- Joins a welding arm's elbow drive to its forearm drive. It rides 580 mm from the shoulder, whose motor has little torque to spare.
- Datum: elbow axis along y; x forward, z up.
- Elbow reducer: 104 mm pilot, 133 mm flange seated at y = −22, sixteen M5 on 122 mm.
- Its motor: face at y = 45, 70 mm pilot, four M5 on 90 mm.
- Forearm reducer: axis along x at z = 210, 115 mm pilot, 147 mm flange seated at x = 168, eight M5 on 132 mm.
- Its belt motor: 60 mm square, at y = 119, z = 155, sliding 2 mm each way.
- Wire feeder on the +y side: three M6.
- A stop meets the upper arm at x = 116, z = 31.5.
- Elbow torque: 612 N·m peak.
- Cables need guiding; grease must be renewable with the motor on.
- Spatter. 40 a year.

Every kilogram here costs the shoulder 5.7 N·m, so the housing is aluminium A356. Two crossing drives, a neck and a belt case in one piece suit a sand casting, and 40 a year don't pay for a die.

The lower part is a hollow box with 9 mm walls. It rises as a neck into a barrel of 90 mm radius round the forearm's reducer, with a rib beneath. Both seats of the elbow drive are milled on one axis, since the motor's shaft plugs straight into the reducer. The belt motor gets a flat pad with two threads, and an opening that lets it out with its pulley on.

Solid bosses back the stop's M12 thread and the feeder's screws. Two ports reach the room behind the elbow reducer: an M6 for grease and an M10 for the vent. Cast posts with fingers take the cable ties, and a 40 mm opening in the near wall gives a hand tool access to the neck. It goes no further: in the far wall, where no cover has a seat, it would let spatter in and cut away over a third of the root of the tie post at x = 92, z = 102. Four 8 mm holes drain the casting. Three go right through it, but the only one of them into the closed hollow lies at z = 126, and the hollow reaches down to z = −69, so they alone would leave water in it. The fourth lies at x = 20, z = −60 and goes through the far wall only, since the elbow reducer's seat is opposite. Its lower edge is at z = −64, so with the forearm level 5 mm of water at most stays below it.

The model, in CadQuery:

```python
"""Elbow housing."""

import math
import cadquery as cq

PITCH = {3: 0.5, 4: 0.7, 5: 0.8, 6: 1, 8: 1.25, 10: 1.5, 12: 1.75, 16: 2, 20: 2.5}  # ISO 261
PORT_THREAD = 10
DRAIN = 8  # holes that drain a casting, and hold it on the mill
HORN_D, HORN_LENGTH = 8, 26
STOCK = 3  # machining stock on castings
LEAD_IN = 0.5  # chamfer on seats and spigots
CENTRE = [(0, 0)]
SKETCH_PLANE = {"X": "YZ", "Y": "XZ", "Z": "XY"}


def spot(axis, height, point=(0, 0)):
    """A sketch point at a height along an axis. Sketches are (y, z) for X, (x, z) for Y and (x, y) for Z."""
    u, v = point
    return cq.Vector(*{"X": (height, u, v), "Y": (u, height, v), "Z": (u, v, height)}[axis[-1]])


def heading(way):
    return spot(way, -1 if way[0] == "-" else 1)


def facing(way, height, point=(0, 0)):
    """The place at a sketch point whose z looks along a way such as "-Y"."""
    x_dir = cq.Plane.named(SKETCH_PLANE[way[-1]]).xDir
    return cq.Location(cq.Plane(spot(way, height, point), x_dir, heading(way)))


def spin(angle):
    return cq.Location(cq.Vector(0, 0, 0), cq.Vector(0, 0, 1), angle)


def polar(radius, angle, centre=(0, 0)):
    return centre[0] + radius * math.cos(math.radians(angle)), centre[1] + radius * math.sin(math.radians(angle))


def ring(diameter, count, start=0.0, centre=(0, 0)):
    return [polar(diameter / 2, start + 360 * k / count, centre) for k in range(count)]


def grid(du, dv, centre=(0, 0)):
    return [(centre[0] + i * du / 2, centre[1] + j * dv / 2) for i in (-1, 1) for j in (-1, 1)]


def outline(*corners):
    """A sketch through corners (u, v) or (u, v, radius)."""
    sketch = cq.Sketch().polygon([c[:2] for c in corners + corners[:1]])
    for u, v, *radius in corners:
        if radius:
            sketch = sketch.vertices(cq.NearestToPointSelector((u, v, 0))).fillet(radius[0]).reset()
    return sketch


def centred(du, dv, radius, centre=(0, 0)):
    return cq.Sketch().push([centre]).rect(du, dv).reset().vertices().fillet(radius).reset()


def wrap(*circles):
    """A sketch of arcs and tangents round circles (u, v, radius), anticlockwise."""
    pairs = list(zip(circles, circles[1:] + circles[:1]))
    normals = [math.degrees(math.atan2(b[1] - a[1], b[0] - a[0]) - math.acos((a[2] - b[2]) / math.dist(a[:2], b[:2])))
               for a, b in pairs]
    sketch = cq.Sketch()
    for k, (a, b) in enumerate(pairs):
        turn = (normals[k] - normals[k - 1]) % 360
        sketch = sketch.arc(*[polar(a[2], normals[k - 1] + turn * f, a) for f in (0, 0.5, 1)])
        sketch = sketch.segment(polar(a[2], normals[k], a), polar(b[2], normals[k], b))
    return sketch.assemble()


def inset(circles, wall):
    return [(u, v, radius - wall) for u, v, radius in circles]


def workplane(axis, height, at=cq.Location()):
    plane = cq.Plane.named(SKETCH_PLANE[axis], spot(axis, height))
    return cq.Workplane(cq.Plane(at * cq.Location(plane)))


def travel(axis, start, end):
    """The extrusion from start to end; the XZ plane looks along -Y."""
    return start - end if axis == "Y" else end - start


def prism(sketch, axis, start, end, at=cq.Location()):
    """Extrudes a sketch along an axis."""
    return workplane(axis, start, at).placeSketch(sketch).extrude(travel(axis, start, end))


def block(x0, x1, y0, y1, z0, z1):
    return cq.Workplane("XY", origin=(x0, y0, z0)).box(x1 - x0, y1 - y0, z1 - z0, centered=False)


def boss(diameter, axis, start, end, points=CENTRE, at=cq.Location()):
    """Cylinders along an axis, to add or to cut."""
    return workplane(axis, start, at).pushPoints(points).circle(diameter / 2).extrude(travel(axis, start, end))


def tap(size, axis, start, end, points=CENTRE):
    """Blind threads, drilled three pitches deeper."""
    drilled = end + math.copysign(3 * PITCH[size], end - start)
    return boss(size, axis, start, end, points).union(
        boss(round(size - PITCH[size] + 0.01, 1), axis, start, drilled, points))


def revolved(profile, axis="Z", point=(0, 0)):
    """Revolves corners (radius, height) or (radius, height, blend) about an axis through a sketch point."""
    solid = cq.Workplane("XZ").placeSketch(outline(*profile)).revolve(360, (0, 0, 0), (0, 1, 0))
    return cq.Workplane(obj=solid.val().moved(facing(axis, 0, point)))


def seat(diameter, axis, mouth, floor, point=(0, 0)):
    """A fitting bore with a lead-in at its mouth."""
    r, lead = diameter / 2, math.copysign(LEAD_IN, floor - mouth)
    return revolved([(0, mouth), (r + LEAD_IN, mouth), (r, mouth + lead), (r, floor), (0, floor)], axis, point)


def tie_horn(place, axis):
    """A finger on a cast post; a tie goes round it and the harness beside it."""
    return cq.Workplane(SKETCH_PLANE[axis], origin=place).circle(HORN_D / 2).extrude(HORN_LENGTH)


def zero_mark(axis, height, radius, angle, centre=(0, 0)):
    """A cast rib on a round. It faces its mate when the axis stands as drawn, which finds the motor's turn; the encoder gives the rest."""
    place = cq.Location(cq.Plane.named(SKETCH_PLANE[axis], spot(axis, height, centre))) * spin(angle)
    return cq.Workplane(cq.Plane(place)).center(radius - 1, 0).box(6, 4, 10)


SERVO_PILOT, SERVO_PCD, SERVO_SCREW = 70, 90, 5

CASE_SCREW = 5  # holds either reducer
ELBOW_REDUCER_OD, ELBOW_REDUCER_BODY, ELBOW_REDUCER_DEPTH = 133, 104, 22
ROLL_REDUCER_OD, ROLL_REDUCER_BODY, ROLL_REDUCER_DEPTH = 147, 115, 32.5
ELBOW_CASE_BOLTS, ROLL_CASE_BOLTS = (122, 16), (132, 8)  # pitch circle and count


def holes_of(bolts, centre=(0, 0)):
    pcd, count = bolts
    return ring(pcd, count, 180 / count, centre)


BELT_PITCH, BELT_TEETH, BELT_SMALL, BELT_LARGE = 5, 84, 27, 36


def pitch_radius(teeth):
    return BELT_PITCH * teeth / (2 * math.pi)


def belt_centres():
    """Centre distance, and the slope of the runs in radians."""
    r1, r2 = pitch_radius(BELT_SMALL), pitch_radius(BELT_LARGE)
    slope = 0
    for _ in range(8):
        centres = (BELT_PITCH * BELT_TEETH - r1 * (math.pi - 2 * slope) - r2 * (math.pi + 2 * slope)) / (2 * math.cos(slope))
        slope = math.asin((r2 - r1) / centres)
    return centres, slope


COVER_T = 2
ELBOW_RISE = 210
LEAN = 45
JOINT_FACE, JOINT_SEAT = -42, -22  # y of the housing's near side, and of the elbow reducer's seat
ELBOW_STOP = (116, 31.5)
PORT_BOSS = 22

CABLE_SIDE = 14
CLAMP_SCREWS = [(-CABLE_SIDE, 0), (CABLE_SIDE, 0)]
ELBOW_OUTLINE = [(0, 0, 78), (150, 62, 16), (150, 160, 16), (132, 160, 16), (0, 75, 16)]
ELBOW_FAR, ELBOW_MOTOR_Y, ELBOW_WALL, NECK_FRONT = 42, 45, 9, 166
BARREL_BACK, BARREL_STEP, BARREL_FRONT, BARREL_R = 126, 144, 207, 90
ROLL_AXIS = (0, ELBOW_RISE)
ROLL_SEAT = 168
ROLL_MOTOR_X = 123
BELT_CASE_X = 114
ROLL_COVER_X = 80
ROLL_MOTOR_TURN = -25
ROLL_MOTOR_AT = polar(belt_centres()[0], ROLL_MOTOR_TURN, ROLL_AXIS)
ROLL_PLATE_SCREWS = [(14, 38), (-14, -38)]
ROLL_MOUNT = facing("+X", ROLL_MOTOR_X, ROLL_MOTOR_AT) * spin(ROLL_MOTOR_TURN)
BELT_CASE = [(-6, ELBOW_RISE + 26, 36), (-6, ELBOW_RISE - 6, 36), (*ROLL_MOTOR_AT, 48)]
ROLL_COVER_SCREWS = [(-6, ELBOW_RISE + 55), polar(42, ROLL_MOTOR_TURN, ROLL_MOTOR_AT), (50, 146), (80, 213)]
BELT_ROOM = 5.5  # beside the belt's pitch line
TOP_PAD_Z, TOP_PAD_HOLES = 95, grid(50, 70, (-64, 0))  # for accessories: four M8, 50 by 70 apart
FEEDER_SCREWS = [(-74, -38), (-103, 78), (-70, 78)]
NECK_HATCH, NECK_HATCH_AT = 52, (82, 84)
NECK_HATCH_SCREWS = ring(54, 4, centre=NECK_HATCH_AT)
ELBOW_CLAMPS = [facing("+Y", ELBOW_FAR, (106, 23)) * spin(123), facing("+X", NECK_FRONT, (-20, 86)) * spin(105)]
NECK_TIE, BACK_TIE = (92, 60, 102), (52, 60, 100)
# grease inlet and vent, tapped ways into a gear room: place, size and depth
ELBOW_PORTS = [(facing("-Z", -81, (0, 24)), 6, 49), (facing("+Z", 100, (0, 24)), 10, 69)]
# for the hanger and the clip of the wire's conduit
ELBOW_EYE, NECK_PAD = (-138, 72), cq.Location(cq.Vector(48, -10, 125), cq.Vector(0, 1, 0), -33)
TIE_POST_END, ELBOW_DRAINS = 68, [(-102, -30), (-100, 50), (92, 126)]
HOLLOW_DRAIN = (20, -60)  # low in the closed hollow; through the far wall only, as the reducer's seat is opposite


# the casting
rear = outline((-128, -60, 8), (-95, -60, 8), (-50, -45), (-20, 60), (-20, 90, 8), (-108, 90, 8), (-128, 72, 8))
rear_hollow = outline((-118, -48, 6), (-84, -48, 6), (-84, 20, 30), (-48, 68, 5), (-118, 68, 8))
neck_pad = prism(centred(70, 44, 8), "Z", -4, 8).faces(">Z").edges().fillet(3)
barrel_rib = outline((JOINT_FACE + 4, 64), (JOINT_FACE + 4, 170), (-62, 170), (-62, 120), (JOINT_FACE - 2, 64))

elbow = (
    prism(wrap(*ELBOW_OUTLINE), "Y", JOINT_FACE, ELBOW_FAR)
    .faces("<Y or >Y").edges().fillet(6)
    .cut(prism(wrap(*inset(ELBOW_OUTLINE, ELBOW_WALL)), "Y", JOINT_FACE + ELBOW_WALL, ELBOW_FAR - ELBOW_WALL))
    .union(prism(rear, "Y", JOINT_FACE + 1, ELBOW_FAR - 1))
    .cut(prism(rear_hollow, "Y", ELBOW_FAR, JOINT_FACE + ELBOW_WALL + 1))
    .union(prism(centred(76, 86, 6, (-64, 1)), "Z", 74, TOP_PAD_Z))
    .union(boss(17, "Y", 20, ELBOW_MOTOR_Y, FEEDER_SCREWS))
    .union(prism(wrap((*ELBOW_EYE, 14), (-118, 64, 14)), "Y", JOINT_FACE + 1, JOINT_FACE + ELBOW_WALL + 1))
    .cut(boss(12, "Y", JOINT_FACE, JOINT_FACE + ELBOW_WALL + 1, [ELBOW_EYE]))
    .union(cq.Workplane(obj=neck_pad.val().moved(NECK_PAD)))
    .union(prism(barrel_rib, "X", BARREL_BACK + 6, BARREL_BACK + 15))  # rib under the barrel
    .union(boss(146, "Y", JOINT_FACE + 2, 4))
    .union(boss(26, "Y", JOINT_FACE, JOINT_FACE + 34, [ELBOW_STOP]))
    .union(block(78, 90, JOINT_FACE - 1, JOINT_FACE + 4, -2, 2).rotate((0, 0, 0), (0, 1, 0), -90 - LEAN))  # zero mark
    .union(boss(116, "Y", 0, ELBOW_MOTOR_Y + STOCK))
)
for place, size, depth in ELBOW_PORTS:
    elbow = elbow.union(boss(PORT_BOSS, "Z", -depth, 0, at=place))

barrel = [(0, BARREL_BACK), (80, BARREL_BACK, 5), (81, BARREL_STEP), (BARREL_R - 1, BARREL_STEP, 4), (BARREL_R, BARREL_FRONT, 3), (0, BARREL_FRONT)]
elbow = elbow.union(revolved(barrel, "X", ROLL_AXIS))
for x in (150, 178):  # pads for a conduit bracket
    elbow = elbow.union(block(x, x + 18, -32, 32, ELBOW_RISE + 70, ELBOW_RISE + 96).edges().fillet(3))

pulleys = [(*ROLL_AXIS, pitch_radius(BELT_LARGE)), (*ROLL_MOTOR_AT, pitch_radius(BELT_SMALL))]
hatch = centred(NECK_HATCH + 4, NECK_HATCH + 4, 7).moved(cq.Location(cq.Vector(*NECK_HATCH_AT, 0), cq.Vector(0, 0, 1), 45))
elbow = (
    elbow
    .union(zero_mark("X", BARREL_FRONT - 9, BARREL_R, -120, ROLL_AXIS))
    .cut(prism(wrap(*inset(pulleys, -BELT_ROOM)), "X", ROLL_COVER_X, BELT_CASE_X))
    .union(prism(wrap(*BELT_CASE), "X", BELT_CASE_X - STOCK, ROLL_MOTOR_X - 2))
    .union(prism(wrap(*inset(BELT_CASE[:2], 1), (45, 195, 40)), "X", BELT_CASE_X, BARREL_BACK + 2))
    .union(prism(centred(62, 88, 18), "Z", BELT_CASE_X - ROLL_MOTOR_X, STOCK, at=ROLL_MOUNT))
    .union(boss(9, "Y", ELBOW_FAR - 4, TIE_POST_END, [NECK_TIE[::2], BACK_TIE[::2]]))
    .union(tie_horn(NECK_TIE, "X"))
    .union(tie_horn(BACK_TIE, "Z"))
    .cut(boss(ROLL_REDUCER_OD + 3, "X", ROLL_SEAT + STOCK, BARREL_FRONT, [ROLL_AXIS]))
    .cut(boss(ROLL_REDUCER_BODY - 2 * STOCK, "X", ROLL_SEAT - ROLL_REDUCER_DEPTH + 1, BARREL_FRONT, [ROLL_AXIS]))
    .cut(boss(58, "X", BELT_CASE_X - STOCK, BARREL_FRONT, [ROLL_AXIS]))
    .cut(boss(52, "X", 100, 130, [ROLL_MOTOR_AT]))  # the motor comes off with its pulley
    .cut(boss(ELBOW_REDUCER_OD - STOCK, "Y", JOINT_FACE, JOINT_SEAT - STOCK))
    .cut(boss(SERVO_PILOT - 2 * STOCK, "Y", JOINT_FACE, 60))
    .cut(boss(40, "Y", JOINT_FACE, JOINT_FACE + ELBOW_WALL + 1, [NECK_HATCH_AT]))  # the far wall stays whole under the tie post
    .cut(prism(hatch, "Y", JOINT_FACE, JOINT_FACE + COVER_T))
)

# the machining
elbow = (
    elbow
    .cut(boss(118, "Y", ELBOW_MOTOR_Y, 60))
    .cut(boss(DRAIN, "Y", JOINT_FACE, ELBOW_FAR, ELBOW_DRAINS))
    .cut(boss(DRAIN, "Y", ELBOW_FAR - ELBOW_WALL - 1, ELBOW_FAR, [HOLLOW_DRAIN]))
    .cut(prism(centred(64, 90, 18), "Z", 0, STOCK, at=ROLL_MOUNT))
    # the seats of the elbow's reducer and of its motor, in line
    .cut(boss(ELBOW_REDUCER_OD + 3, "Y", JOINT_FACE, JOINT_SEAT))
    .cut(seat(ELBOW_REDUCER_BODY, "Y", JOINT_SEAT, JOINT_SEAT + ELBOW_REDUCER_DEPTH + 2))
    .cut(seat(SERVO_PILOT, "Y", ELBOW_MOTOR_Y, JOINT_SEAT))
    .cut(tap(CASE_SCREW, "Y", JOINT_SEAT, JOINT_SEAT + 14, holes_of(ELBOW_CASE_BOLTS)))
    .cut(tap(SERVO_SCREW, "Y", ELBOW_MOTOR_Y, ELBOW_MOTOR_Y - 14, ring(SERVO_PCD, 4, 45)))
    .cut(boss(ROLL_REDUCER_OD + 9, "X", ROLL_SEAT, BARREL_FRONT, [ROLL_AXIS]))
    .cut(seat(ROLL_REDUCER_BODY, "X", ROLL_SEAT, ROLL_SEAT - ROLL_REDUCER_DEPTH - 1.5, ROLL_AXIS))
    .cut(tap(CASE_SCREW, "X", ROLL_SEAT, ROLL_SEAT - 12, holes_of(ROLL_CASE_BOLTS, ROLL_AXIS)))
    .cut(boss(4, "Z", -20, 0, ROLL_PLATE_SCREWS, ROLL_MOUNT))
    .cut(tap(4, "X", BELT_CASE_X - STOCK, BELT_CASE_X + 7, ROLL_COVER_SCREWS))
    .cut(tap(6, "Y", ELBOW_MOTOR_Y, ELBOW_MOTOR_Y - 12, FEEDER_SCREWS))
    .cut(tap(8, "Z", TOP_PAD_Z, TOP_PAD_Z - 20, TOP_PAD_HOLES))
    .cut(tap(12, "Y", JOINT_FACE, JOINT_FACE + 23, [ELBOW_STOP]))
    .cut(boss(4, "Y", JOINT_FACE, JOINT_FACE + ELBOW_WALL, NECK_HATCH_SCREWS))
)
for place in ELBOW_CLAMPS:
    elbow = elbow.cut(boss(4, "Z", -ELBOW_WALL, 0, CLAMP_SCREWS, place))
for place, size, depth in ELBOW_PORTS:
    elbow = elbow.cut(boss(size, "Z", -PORT_THREAD, 0, at=place))
    elbow = elbow.cut(boss(size - PITCH[size], "Z", -depth, 0, at=place))

result = elbow
```
